- Closes the open side of a robot's shoulder casting, over the cables. It comes off for service.
- Datum: z is the shoulder's bending axis, z 0 the arm's middle plane, mm.
- The casting's flat rim lies at z 56. Its outline is R64 round the axis, narrows past hollows of R28 centred at (−54, ±77), and ends in corners of R17 at (−88, ±35).
- M4 threads in the rim at (48, ±31), (−4, ±57), (−58, ±42) and (−97, ±38); the screws have 8 mm washers.
- A cable bundle, 15 thick, arches up to z 75 between x −46 and 0.
- Carries no load from the arm, only handling.
- Indoors, painted, in full view.
- 200 a year.

What shows is a smooth lid; what matters inside is room for the arching cables. The crown rises to z 82 along a level ridge from the axis to x −66. With a 2.5 mm wall the inside is at 79.5, which leaves nearly 5 mm over the bundle.

At 200 a year a mould for an assumed €20,000 would cost €100 a cover in the first year. I print it in PA12 and paint it.

The outline stays 2 mm inside the casting's rim all round. The small step hides the casting's variation, which a flush edge would show.

The eight screws sit in pockets, Ø10 at the bottom and wider toward the top, so that a key reaches them and the heads stay below the crown. Each clamps a lug 3 mm thick with a 4.5 mm hole. The wall follows each pocket round on the inside, so the cover stays closed there.

The part in build123d (millimetres):

```python
"""Shoulder cover."""

import math
from dataclasses import dataclass
from build123d import *

UPPER_OFFSET = 85
FOREARM_OFFSET = 60
CLEAR = {2: 2.4, 2.5: 2.9, 3: 3.4, 4: 4.5, 5: 5.5, 6: 6.6, 8: 9, 12: 14}
PILOT_PLAY = 0.04
SEAT_PLAY = 0.1


@dataclass(eq=False)
class Actuator:
    """Gear, motor, brake and encoder round one hollow shaft. z = 0 is the output face, and the rest lies below it."""

    size: int
    flange_d: float
    flange_t: float
    body_d: float
    ring_pcd: float
    ring_screw: float
    out_d: float
    out_pcd: float
    out_screw: float
    gear_d: float
    gear_l: float
    wave_l: float
    web_t: float
    shaft_d: float
    liner_d: float
    bearing: tuple  # number, outside, width, and the land between the two
    oil_seal: tuple  # outside and width of the thin-section seal on the shaft
    liner_seal: tuple  # bore, outside and width of that on the liner's sleeve
    snap_ring: tuple  # DIN 5417 light series: groove, thickness, radial width
    preload: int  # on the bearings, N: more than the wave generator's thrust at peak torque
    stator_d: float
    rotor_d: float
    stack_l: float
    brake_l: float
    magnet_d: float  # of the code disc
    small_screw: float
    watts: int
    amps: float
    gear_torque: tuple  # the gear's rated and repeated peak torque, N m
    torque: tuple
    brake_torque: float  # at the motor: three times what weight and payload ask
    pocket_play: float = 2  # round the gear, in the link that it drives
    dowel_angle: float = 180  # in the output

    def __post_init__(self):
        self.bearing_d, self.bearing_w, self.land_w = self.bearing[1:]
        self.seat_z = -(self.gear_l + self.flange_t)
        self.web_z = -(self.gear_l + self.web_t)
        self.hub_z = self.web_z - HUB_PROUD
        self.nose_z = self.hub_z + 2 * self.bearing_w + self.land_w
        self.collar_z = WAVE_Z - self.wave_l
        self.stack_z = self.hub_z - self.stack_l
        self.frame_z = self.stack_z - REAR_WINDING - 2
        self.brake_z = self.frame_z - self.brake_l
        self.rear_z = self.brake_z - CAP_L
        self.hub_d = self.bearing_d + 4
        self.pilot_d = self.out_d - PILOT_PLAY + SEAT_PLAY
        self.pocket_d = self.flange_d + self.pocket_play
        self.code_z = self.brake_z - 2
        self.board_z = self.brake_z - POST_L
        self.tail_z = self.board_z - 0.2
        self.floor_z = self.tail_z - 0.6
        self.flat_z = self.hub_z - 3
        self.hub_bore = self.shaft_d - CENTRING_PLAY - BEARING_PRESS
        self.shaft_bore = self.liner_d + 1
        self.seal_z = (self.hub_z + self.nose_z) / 2
        self.liner_bore = self.liner_d - 2 * LINER_WALL
        self.liner_end = self.rear_z + LINER_END_GAP
        self.liner_flange_d = self.gear_d + 4.5
        self.bush_d = self.liner_d + 2 * BUSH_WALL
        self.sleeve_d, self.wave_bore = self.liner_seal[:2]
        self.flange_ring, self.brim_ring = self.gear_d + 1, self.out_d + 3  # bores of the O-rings
        self.wave_pcd = self.wave_bore + 2 * self.small_screw + 2.5
        self.collar_d = self.wave_pcd + 2 * self.small_screw + 0.5
        self.cap_pcd = (self.body_d + self.stator_d) / 2
        self.lining_d = self.stator_d - 20
        self.lead_r = self.stator_d / 2 - MOTOR_LEAD[0] - 0.3
        self.board_x = self.magnet_d / 2 + SENSOR_GAP - SENSOR_X
        self.dowel = (self.out_screw, 2 * math.ceil(1.2 * self.out_screw))
        self.rim_shows = self.size == 17  # at the wrist, where it is painted
        self.gear_angles = range(30, 360, 30) if self.rim_shows else (90, 270)  # gear to frame


WAVE_Z = -3.5
HUB_PROUD = 6
REAR_WINDING = 3
CAP_L = 11
POST_L = 6
LINER_WALL = 0.5
LINER_END_GAP = 0.8
BUSH_WALL = 1.5
BEARING_PRESS = 0.01
CENTRING_PLAY = 0.01
MOTOR_LEAD = (1.5, 6)
SENSOR_X, SENSOR_GAP = 19.2, 2.2  # the angle sensor's middle, on the board and from the magnet's rim
SIZES = {  # the gears' outsides and bolt circles are those of the catalogue's hat-type units
    17: Actuator(17, flange_d=80, flange_t=5, body_d=60, ring_pcd=74, ring_screw=3, out_d=60, out_pcd=54, out_screw=3,
                 gear_d=43, gear_l=22, wave_l=6, web_t=3, shaft_d=20, liner_d=16, bearing=(6804, 32, 7, 4),
                 oil_seal=(26, 4), liner_seal=(18, 24, 3), snap_ring=(19.2, 1.2, 1.75), preload=100,
                 stator_d=51, rotor_d=36, stack_l=9, brake_l=11, magnet_d=34, small_screw=2,
                 watts=100, amps=0.9, gear_torque=(31, 70), torque=(22, 66), brake_torque=0.5, pocket_play=1, dowel_angle=202.5),
    20: Actuator(20, flange_d=90, flange_t=10, body_d=75, ring_pcd=83, ring_screw=3, out_d=72, out_pcd=62, out_screw=4,
                 gear_d=51, gear_l=27, wave_l=7, web_t=3, shaft_d=25, liner_d=20, bearing=(6805, 37, 7, 5),
                 oil_seal=(32, 4), liner_seal=(22, 28, 4), snap_ring=(24, 1.2, 1.75), preload=120,
                 stator_d=65, rotor_d=47, stack_l=16.5, brake_l=13, magnet_d=44, small_screw=2.5,
                 watts=250, amps=2, gear_torque=(52, 107), torque=(52, 107), brake_torque=1.5),
    25: Actuator(25, flange_d=110, flange_t=9, body_d=92, ring_pcd=102, ring_screw=4, out_d=88, out_pcd=77, out_screw=5,
                 gear_d=63, gear_l=31, wave_l=9, web_t=4, shaft_d=30, liner_d=25, bearing=(6806, 42, 7, 5),
                 oil_seal=(37, 4), liner_seal=(28, 35, 4), snap_ring=(29, 1.5, 2.3), preload=180,
                 stator_d=82, rotor_d=55, stack_l=17, brake_l=14, magnet_d=54, small_screw=2.5,
                 watts=400, amps=2.5, gear_torque=(87, 204), torque=(87, 204), brake_torque=2.5),
    32: Actuator(32, flange_d=142, flange_t=8, body_d=120, ring_pcd=132, ring_screw=5, out_d=114, out_pcd=100, out_screw=6,
                 gear_d=81, gear_l=38, wave_l=11, web_t=5, shaft_d=45, liner_d=40, bearing=(6809, 58, 7, 7),
                 oil_seal=(52, 4), liner_seal=(45, 52, 4), snap_ring=(43.8, 1.5, 2.3), preload=230,
                 stator_d=108, rotor_d=74, stack_l=23, brake_l=17, magnet_d=76, small_screw=3,
                 watts=550, amps=2.9, gear_torque=(137, 333), torque=(137, 333), brake_torque=4),
}


@dataclass(eq=False)
class Adapter:
    """A ring that carries a roll actuator on a wider drum; it sits in the drum as an actuator would."""

    flange_d: float
    flange_t: float
    body_d: float
    ring_pcd: float
    ring_screw: float
    seat_z: float
    dowel: tuple


@dataclass(eq=False)
class Link:
    """A half barrel on a bending axis (z), joined by a covered beam to a drum on a rolling axis (along x).

    A link that is `rolled` hangs on the roll actuator's output and seats the bend actuator; the others the other way round.
    """

    name: str
    rolled: bool
    side: int  # the side of the arm's middle plane on which barrel and cover lie
    bend: Actuator
    roll: Actuator
    axis_y: float
    out_x: float  # the roll actuator's output face
    plan: tuple  # circles (x, y, r) round which the cover's outline is taut
    face: float
    crown: float
    ridge: tuple  # the cover's crest runs from the bending axis to here
    screws: tuple
    collar: tuple  # (x, r) from the seam inward
    drum: tuple  # (x, off the axis, r) from the collar to the drum's end
    hollow: tuple  # (x, r) inside the drum
    bracket: tuple  # x, y, height and heading of the cable bracket
    skew: float = 0  # of the bend actuator's hole pattern from the bracket's heading
    blend: float = 0  # fillet between beam and drum
    cove: tuple = ()  # y, half length and radius of the blend between the drum's end and the split face
    access_x: float = 0  # the driver's holes in the barrel's wall end here
    bung_x: float = 0  # those in a flat-ended drum are stopped here; a cone has flush plugs
    wall: float = 5
    floor: float = 5
    core: dict = None  # circles that replace the plan's in the core, by their number, so that the wall varies in thickness
    gear_wall: float = 5  # between the pocket over the gear and the cable room
    web_face: float = 0  # diameter of the web's machined back, where it also carries bracket and earth screw
    earth: tuple = ()  # x, y and heading of the earth lug, level with the cable bracket
    mark: tuple = ()  # x and height of the pad with the zeroing keyway
    zero: tuple = ()  # angles of the match marks on barrel and drum, which meet their partners at home
    ports: tuple = ()  # radius and angle about the driving gear of its grease inlet and outlet
    nipple: bool = False  # the inlet stands out
    pocket: bool = False  # the outer output screws lie open behind the collar
    adapter: Adapter = None

    def __post_init__(self):
        self.seated, self.driving = (self.bend, self.roll) if self.rolled else (self.adapter or self.roll, self.bend)
        self.web_t = self.driving.out_screw + 3
        self.out_z = (SPLIT + self.bend.seat_z) * (self.side if self.rolled else -self.side)
        self.pass_d = POCKET_PASS_D if self.pocket else self.driving.gear_d - 4 if self.rolled else self.driving.shaft_d + 6
        self.seam_x = self.collar[0][0]


SPLIT = 1
COVER_T, COVER_LUG, COVER_SCREW, SCALLOP_D = 2.5, 3, 4, 10
CROWN = ((0, 0), (0.03, 0.32), (0.13, 0.6), (0.3, 0.8), (0.52, 0.92), (0.74, 0.98), (0.95, 1))  # parts of the way in and up
EAVES = ((0, 0), (0.6, 0.2), (2.4, 0.4), (5, 0.58), (8, 0.8), (11, 1.05))
ROOF_RISE = 9
FACET_EAVES = 0.45
POCKET_PASS_D = 36
FOREARM_ADAPTER = Adapter(flange_d=104, flange_t=10, body_d=84, ring_pcd=96, ring_screw=3, seat_z=-39, dowel=(3, 8))
LINKS = (
    Link("Shoulder", True, 1, SIZES[25], SIZES[25], axis_y=0, out_x=-119.5,
         plan=((0, 0, 62), (-54, 77, -30), (-88, 35, 15), (-88, -35, 15), (-54, -77, -30)), face=56, crown=82, ridge=(-66, 0),
         screws=((48, 31), (48, -31), (-4, 57), (-4, -57), (-58, 42), (-58, -42), (-97, 38), (-97, -38)),
         collar=((-121, 62), (-108, 62), (-106, 60), (-104.5, 50)), drum=((-119, 0, 60), (-106, 0, 55), (-94, 0, 44), (-82, 0, 30)),
         hollow=((-109, 30), (-96, 30), (-88, 23)), bracket=(-72, 0, 17, 0), blend=5, cove=(0, 28, 10), access_x=36,
         wall=12, floor=8, core={0: (7, 0, 62)}, earth=(-72, -15, -90), zero=(90, 90), ports=((63, 157.5), (63, 337.5))),
    Link("Upper arm", False, -1, SIZES[25], SIZES[20], axis_y=0, out_x=177,
         plan=((0, 0, 62), (47, -177, -120), (87, -44, 15), (87, 44, 15), (47, 177, -120)), face=63, crown=80, ridge=(46, 0),
         screws=((-57, 0), (-7, 57), (-7, -57), (65, 53), (65, -53), (96, 39), (96, -39)),
         collar=((150, 64), (141, 64), (140, 66), (136, 66), (133, 64)),
         drum=((135, 0, 63.5), (118, 0, 61), (102, 0, 58), (89, 0, 52), (79, 0, 41), (72, 0, 28), (69, 0, 16)),
         hollow=((128, 39.5), (128, 52), (111, 51), (103, 41), (87, 40), (80, 33), (76, 24), (74, 14)), bracket=(36, 0, 47, 0), blend=10,
         web_face=94, earth=(-27, 13, 60), zero=(90, 180), ports=((66.5, 270), (66.5, 90))),
    Link("Upper elbow", True, -1, SIZES[20], SIZES[20], axis_y=UPPER_OFFSET, out_x=-93,
         plan=((0, 0, 53), (62, 128, -85), (-44, 110, 19), (-3, 25, 60)), core={2: (-47, 111, 16)}, face=58, crown=77, ridge=(-38, 88),
         screws=((-52, 121), (-58, 41), (-39, -28), (34, -34), (26, 40), (-15, 81)),
         collar=((-118, 66), (-117, 67), (-102, 67), (-98, 65)),
         drum=((-100, 0, 64.5), (-86, 4, 63), (-73, 7, 60), (-64, 9, 57), (-60, 9, 51)),
         hollow=((-84, 51), (-72, 45), (-66, 40)), bracket=(-32, 50, 24, -55), blend=8, access_x=-36, bung_x=-64, mark=(-98, 69),
         cove=(86, 40, 12), wall=7, earth=(-39, 82, 100), zero=(225, 90), ports=((63, 180), (67.5, 337.5))),
    Link("Lower elbow", False, 1, SIZES[20], SIZES[17], axis_y=FOREARM_OFFSET, out_x=154,
         plan=((0, 0, 53), (82, -22, -30), (52, 22, 20), (52, 86, 20), (-8, 8, 46)), face=56, crown=76, ridge=(42, 58),
         screws=((-38, -30), (-31, 41), (18, 79), (64, 14), (33, -35)),
         collar=((115, 52), (114, 54), (108, 54), (105, 53)),
         drum=((107, 0, 52.5), (90, 0, 52), (74, 1, 51), (65, 2, 49), (61, 2, 43)),
         hollow=((104, 39), (102, 44), (75, 44), (66, 36)), bracket=(-12, -28, 43, 160), skew=-115, blend=10, mark=(94, 55),
         cove=(62, 40, 10), web_face=78, earth=(22, 22, -135), zero=(315,), ports=((57, 267), (56.5, 157.5)), adapter=FOREARM_ADAPTER),
    Link("Forearm", True, 1, SIZES[17], SIZES[17], axis_y=0, out_x=-116,
         plan=((0, 0, 40), (-36, 41, -12), (-103, 22, 7), (-103, -22, 7), (-36, -41, -12)), face=54, crown=70, ridge=(-84, 0),
         screws=((-104.5, 23.5), (-104.5, -23.5), (-48, 25), (-48, -25), (-6, 35), (-6, -35), (35.5, 0)),
         collar=((-141, 52), (-140, 53), (-108, 53), (-104, 50)), drum=((-106, 0, 48), (-92, 0, 43), (-76, 0, 32), (-62, 0, 22), (-54, 0, 16)),
         hollow=((-108, 14), (-82, 14), (-74, 10)), bracket=(-62, 0, 12, 0), blend=10, access_x=24, mark=(-126, 54),
         cove=(0, 15, 9), earth=(-62, -14, 180), zero=(90,), ports=((54.5, 180), (54.5, 360)), pocket=True),
    Link("Wrist", False, -1, SIZES[17], SIZES[17], axis_y=0, out_x=134,  # beyond its seat, the rims of frame and gear are the wrist's skin
         plan=((0, 0, 41), (36, -75, -40), (67, -28, 7), (67, 28, 7), (36, 75, -40)), face=43, crown=60, ridge=(44, 0),
         screws=((-36.5, 0), (13, 34), (13, -34), (68, 29), (68, -29)),
         collar=((107, 40.5), (106, 41.5), (101, 41.5), (100, 40.8), (99, 41.5), (94, 41.5), (93, 41)),
         drum=((104, 0, 40.6), (88, 0, 40.6), (74, 0, 40.6), (62, 0, 39.5), (53, 0, 34), (48, 0, 25), (46, 0, 15)),
         hollow=((97, 32), (97, 35), (64, 34), (56, 28), (51, 14)), bracket=(24, 0, 32, 0), blend=8, mark=(78, 44),
         gear_wall=3, web_face=61, earth=(-18.5, 8, 60), zero=(90,), ports=((45, 90), (43.5, 247.5)), nipple=True),
)


def turned(profile, plane=Plane.XY):
    """A solid of revolution about the plane's z, from (r, z) corners."""
    with BuildPart() as part:
        with BuildSketch(Plane(plane.origin, x_dir=plane.x_dir, z_dir=-plane.y_dir)):
            with BuildLine():
                Polyline(*profile, close=True)
            make_face()
        revolve(axis=Axis(plane.origin, plane.z_dir))
    return part.part


def tube(outside, inside, z0, z1, plane=Plane.XY):
    return turned([(inside / 2, z0), (outside / 2, z0), (outside / 2, z1), (inside / 2, z1)], plane)


def spots(points, z=0, plane=Plane.XY):
    """Places on a face, each with its z pointing out of the material."""
    return [plane.location * Pos(x, y, z) for x, y in points]


def drill(places, d, depth):
    add([tube(d, 0, -depth, 0).moved(place) for place in places], mode=Mode.SUBTRACT)


def outline(circles, grow=0, z=0):
    """The wire that lies taut round circles (x, y, r), anticlockwise; a negative r is a hollow."""
    normals = [math.atan2(b[1] - a[1], b[0] - a[0]) - math.acos((a[2] - b[2]) / math.dist(a[:2], b[:2])) for a, b in zip(circles, circles[1:] + circles[:1])]
    arcs = []
    for (x, y, r), start, end in zip(circles, normals[-1:] + normals, normals):
        sweep = (end - start) % math.copysign(math.tau, r)
        arcs.append([Vector(x + (r + grow) * math.cos(start + f * sweep), y + (r + grow) * math.sin(start + f * sweep), z) for f in (0, 0.5, 1)])
    return Wire([e for a, b in zip(arcs, arcs[1:] + arcs[:1]) for e in (Edge.make_three_point_arc(*a), Edge.make_line(a[2], b[0]))])


def slab(z0, z1, plane=Plane.XY):
    return Solid.make_box(2000, 2000, abs(z1 - z0), Plane(plane.location * Pos(-1000, -1000, min(z0, z1))))


def pillow(plan, ridge, z, height, grow):
    """A smooth crown over an outline: upright at the rim, and level along the ridge."""
    crest, sections = Vector(ridge), []
    for inward, up in CROWN:
        circles = []
        for x, y, r in plan:
            goal = crest * min(max(Vector(x, y).dot(crest) / crest.dot(crest), 0), 1)
            circles.append((x + (goal.X - x) * inward, y + (goal.Y - y) * inward, (r + grow) * (1 - inward)))
        sections.append(outline(circles, z=z + up * height))
    return Solid.make_loft(sections)


def faceted(plan, ridge, z, height, grow):
    """A smooth crown with one flat hip, from the ridge's end down to the rim."""
    run, fall = plan[2][0] + plan[2][2] + grow - ridge[0], (1 - FACET_EAVES) * height
    with BuildPart() as roof:
        add(pillow(plan, ridge, z, height, grow))
        add(slab(0, 20, Plane((*ridge, z + height), z_dir=(abs(fall), 0, math.copysign(run, height)))), mode=Mode.SUBTRACT)
    return roof.part


def hipped(plan, ridge, z, height, grow):
    """A rounded rim under a shallow roof, whose facets meet in a ridge and two hips."""
    s, top = math.copysign(1, height), z + height
    half, end = plan[0][2], plan[2][0] + plan[2][2]
    with BuildPart() as roof:
        for level, y, x in ((top - 2 * s * ROOF_RISE, 2 * half, 2 * end - ridge[0]), (top, 0.4, ridge[0])):
            with BuildSketch(Plane.XY.offset(level)):
                with BuildLine():
                    Polyline((0, -y), (x, -y), (x, y), (0, y))
                    ThreePointArc((0, y), (-y, 0), (0, -y))
                make_face()
        loft(ruled=True)
        add(Solid.make_loft([outline(plan, grow - inset, z + up * height) for inset, up in EAVES]), mode=Mode.INTERSECT)
    return roof.part


def make_shell(plan, ridge, z, height, screws, shape=pillow):
    """A cover with a scallop and a lug at each screw."""
    s = math.copysign(1, height)
    r = SCALLOP_D / 2
    boss = turned([(0, z - s * 2), (r + COVER_T, z - s * 2), (r + COVER_T + 4, z + height), (0, z + height)])
    scallop = turned([(0, z + s * COVER_LUG), (r, z + s * COVER_LUG), (r + 4, z + height), (0, z + height)])
    with BuildPart() as room:
        add(shape(plan, ridge, z - s * 0.2, height - s * (COVER_T - 0.2), -COVER_T))
        add([boss.moved(place) for place in spots(screws)], mode=Mode.SUBTRACT)
    with BuildPart() as part:
        add(shape(plan, ridge, z, height, 0))
        add(room.part, mode=Mode.SUBTRACT)
        add([scallop.moved(place) for place in spots(screws)], mode=Mode.SUBTRACT)
        drill(spots(screws, z + COVER_LUG + 1), CLEAR[COVER_SCREW], 2 * COVER_LUG + 2)
    return part.part


link = LINKS[0]

shape = {"Upper arm": hipped, "Wrist": faceted}.get(link.name, pillow)

result = make_shell(link.plan, link.ridge, link.side * link.face, link.side * (link.crown - link.face), link.screws, shape)
```
